This is the inner end of a slewing arm on an underwater vehicle. It joins the upright post that turns the arm to the arm's tube. Measure outward from the post's axis.

The post is 15.94 mm in diameter and passes through. A shoulder above and a bush below leave 28 mm of height, centred on the arm. A 5 mm cross pin, square to both post and arm, transmits the slew torque. The tube, 28 mm outside and 24 mm inside, starts at 98 mm and is welded on. Inside it is dry and holds a motor, whose two wires leave through a potted penetrator: M8 × 1, 6 mm of thread, 10 mm hexagon, sealing on its face. The lead should leave upward and lean back towards the post, so that it moves little.

Loads: 2 kg at 487 mm, and 15 N m of slew torque, where a clutch slips. Seawater at 4 MPa. Ten a year.

Post hole and dry space must never meet, so the root is a solid 28 mm bar of 316, turned, with a 12 mm wire bore only from 80 mm outward. Between that bore and the post 72 mm of metal remains.

The post's 16 mm hole is the weakest section, about 470 mm³ against the load's 19.6 × 0.487 = 9.6 N m: 20 MPa. The pin's hole is reamed 0.02 mm tight and lies on the neutral line. At 15 N m each side of the pin shears at 15 / 0.016 = 940 N, or 48 MPa.

An 8 mm spigot, 23.8 mm across, centres the tube for its weld. The penetrator's port leans back 35° from upright. A 13 mm spot face, cut on an angle plate, gives its seal a flat seat and clears the hexagon's corners. The threaded hole breaks into the wire bore. The end behind the post is chamfered by 2 mm.

The part in build123d (millimetres):

```python
"""Arm root: z runs outward from the post's axis, x points up along the post."""

import math
from build123d import *

X, Y, Z = Vector(1, 0, 0), Vector(0, 1, 0), Vector(0, 0, 1)
LEAD_IN = 0.5
PIN_FIT = 0.02
JOURNAL_R = 8
ARM_R, ARM_WALL, ROOT_END, ROOT_SPIGOT, ROOT_BORE_R, ROOT_BORE_AT, ROOT_PIN = 14, 2, 98, 8, 6, 80, 5
GLAND_AT = 86
GLAND_LEAN = 35
GLAND_SEAT = 12.5
GLAND_SPOT = 13


def at(origin, z_dir=Z, x_dir=None):
    return Plane(origin=origin, x_dir=x_dir, z_dir=z_dir).location


def path(points, closed=False):
    """Straight lines through (u, v); a third number rounds that corner."""
    corners, stops, edges = [Vector(*p[:2]) for p in points], [], []
    for k, (p, c) in enumerate(zip(points, corners)):
        if len(p) < 3:
            stops.append((c, None, c))
            continue
        a, b = ((corners[i % len(corners)] - c).normalized() for i in (k - 1, k + 1))
        half = math.radians(a.get_angle(b)) / 2
        stops.append((c + a * p[2] / math.tan(half), c + (a + b).normalized() * p[2] * (1 / math.sin(half) - 1), c + b * p[2] / math.tan(half)))
    for k, (start, middle, end) in enumerate(stops):
        if middle is not None:
            edges.append(Edge.make_three_point_arc(start, middle, end))
        onward = stops[(k + 1) % len(stops)][0]
        if (closed or k + 1 < len(stops)) and (onward - end).length > 1e-6:
            edges.append(Edge.make_line(end, onward))
    return Wire(edges)


def outline(points, plane=Plane.XY):
    face = Face(path(points, closed=True))
    return plane * (face if face.normal_at().Z > 0 else -face)


def half_section(points):
    """The (radius, z) outline of a round piece."""
    return outline(points, Plane.XZ)


class Bore(BasePartObject):
    """A flat-bottomed hole down from the work plane."""

    def __init__(self, d, depth):
        super().__init__(Solid.make_cylinder(d / 2, depth, Plane.XY.offset(-depth)), mode=Mode.SUBTRACT)


class Boss(BasePartObject):
    """A round boss on the work plane's z."""

    def __init__(self, d, z0, z1, mode=Mode.ADD):
        super().__init__(Solid.make_cylinder(d / 2, z1 - z0, Plane.XY.offset(z0)), mode=mode)


GLAND_WAY = Vector(math.cos(math.radians(GLAND_LEAN)), 0, -math.sin(math.radians(GLAND_LEAN)))
GLAND = at(Z * GLAND_AT + GLAND_WAY * GLAND_SEAT, GLAND_WAY, Y)

spigot, end = ARM_R - ARM_WALL - 0.1, ROOT_END + ROOT_SPIGOT
with BuildPart() as piece:
    revolve(half_section([(0, -ARM_R), (ARM_R - 2, -ARM_R), (ARM_R, 2 - ARM_R), (ARM_R, ROOT_END), (spigot, ROOT_END), (spigot, end - LEAD_IN), (spigot - LEAD_IN, end),
                          (ROOT_BORE_R, end), (ROOT_BORE_R, ROOT_BORE_AT), (0, ROOT_BORE_AT)]))
    with Locations(at((0, 0, 0), X)):
        Hole(JOURNAL_R)
    with Locations(at((0, 0, 0), Y)):
        Hole((ROOT_PIN - PIN_FIT) / 2)
    with Locations(GLAND):
        Boss(GLAND_SPOT, 0, ARM_R, Mode.SUBTRACT)
        Bore(8, GLAND_SEAT)  # M8 x 1

result = piece.part
```
